Needed 1,500 times a year, this bracket holds the pivot and the return spring of a reset lever on the inside of a motor starter's painted steel cover. The lever is a 2 mm plate square to the cover, turning 0.2 mm from the bracket's side face on a rivet with a 5 mm tail, 21.5 mm behind the cover's inner face; the spring is anchored 68 mm above that pivot and 8 mm nearer the cover, and its coils, 6 mm thick and centred on the plane of the bracket's side face, fill the space from 37 to 63 mm above the pivot. A full pull turns the lever 12 degrees, which carries the spring's lower hook, 32 mm above the pivot, 6.5 mm toward the cover; it loads the pivot with 50 N downward and 80 N toward the cover.

Two points must be held square to the cover, 68 mm apart in height, with a spring between them that needs the same space as the plate. So the bracket is an angle with a window: one foot 82 mm long on the cover, and two ears.

The lower ear is 18 mm high and carries the rivet in a 5.1 mm hole. The upper one is 9 mm high, with a 3 mm hole for the spring's hook. The window between them runs from 9 to 64 mm above the pivot, 1 mm past the end of the coils. A window level with their end would be too short: at full pull the spring leans, and its top coil would run 0.6 mm into the upper ear. As it is, the coil clears that ear by 0.4 mm. The window cuts 3 mm past the bend into the foot, which leaves a flat strip 13 mm wide to join the ears.

The 80 N presses the foot against the cover, and the long foot resists the tilt from the 50 N. As the lever pushes 7 mm beside the flat of the foot, the 80 N also prises at the free edge; welds along the middle of the 13 mm strip, 9.5 mm from the bend, hold that with some 60 N, which is little for a spot weld. DC01, 3 mm thick, is laser-cut and bent, then drilled for the spring. It can be spot-welded to the cover and painted with it, with the rivet hole plugged: a coat of 0.06 mm would take 0.12 mm from a hole that has 0.1 mm of play.

CAD program (OpenSCAD, mm):

```openscad
// Reset bracket. x = 0 is the cover's outer face, SKIN outside its inner face;
// y is height, with the pivot at 96; z = 0 is the side face next to the lever.

$fn = 96;
eps = 0.01;

SKIN = 1.5;
PLATE = 3;
TAIL_HOLE = 5.1;
SPRING_SPAN = 36;
SPRING_EYE = 5;
SPRING_HOLE = 3;
SPRING_LEAN = 1;  // room past the coils, whose top one rises 0.6 as the spring leans
RESET_AT = [23, 96];
RESET_TAIL = [-8, 32];

function polar(r, angle, at = [0, 0]) = at + r * [cos(angle), sin(angle)];

RESET_EYE = RESET_AT + RESET_TAIL;
RESET_ANCHOR = polar(SPRING_SPAN, 90, RESET_EYE);

low = RESET_AT[1] - 9;
high = RESET_ANCHOR[1] + SPRING_EYE;
foot = SKIN + PLATE / 2;

// Holes down from each place, open at both ends.
module bores(d, depth, places) {
    for (p = places)
        translate([p[0], p[1], p[2] - depth - eps])
            cylinder(d = d, h = depth + 2 * eps);
}

// A box between pairs of coordinates.
module span(x, y, z) {
    translate([x[0], y[0], z[0]])
        cube([x[1] - x[0], y[1] - y[0], z[1] - z[0]]);
}

// L section of a bent strip: upright (the bracket's foot) centred on x,
// the leg for the ears on the ground,
// radius measured to the middle line.
module bent_section(x, length, height, t, radius) {
    centre = [x + radius, t / 2 + radius];
    steps = $fn / 4;
    polygon(concat(
        [[length, 0], [length, t]],
        [for (i = [0 : steps]) polar(radius - t / 2, 270 - 90 * i / steps, centre)],
        [[x + t / 2, height], [x - t / 2, height]],
        [for (i = [0 : steps]) polar(radius + t / 2, 180 + 90 * i / steps, centre)]
    ));
}

module bracket() {
    difference() {
        translate([0, high, 0])
            rotate([90, 0, 0])
                linear_extrude(height = high - low)
                    bent_section(foot, RESET_AT[0] + 8, 22, PLATE, 1.5 * PLATE);
        span([0, 40], [RESET_AT[1] + 9, RESET_ANCHOR[1] - SPRING_EYE + SPRING_LEAN], [-eps, 9]);
        span([RESET_ANCHOR[0] + SPRING_EYE, 40], [RESET_AT[1] + 9, high + eps], [-eps, PLATE + eps]);
        bores(TAIL_HOLE, PLATE, [[RESET_AT[0], RESET_AT[1], PLATE]]);
        bores(SPRING_HOLE, PLATE, [[RESET_ANCHOR[0], RESET_ANCHOR[1], PLATE]]);
    }
}

bracket();
```
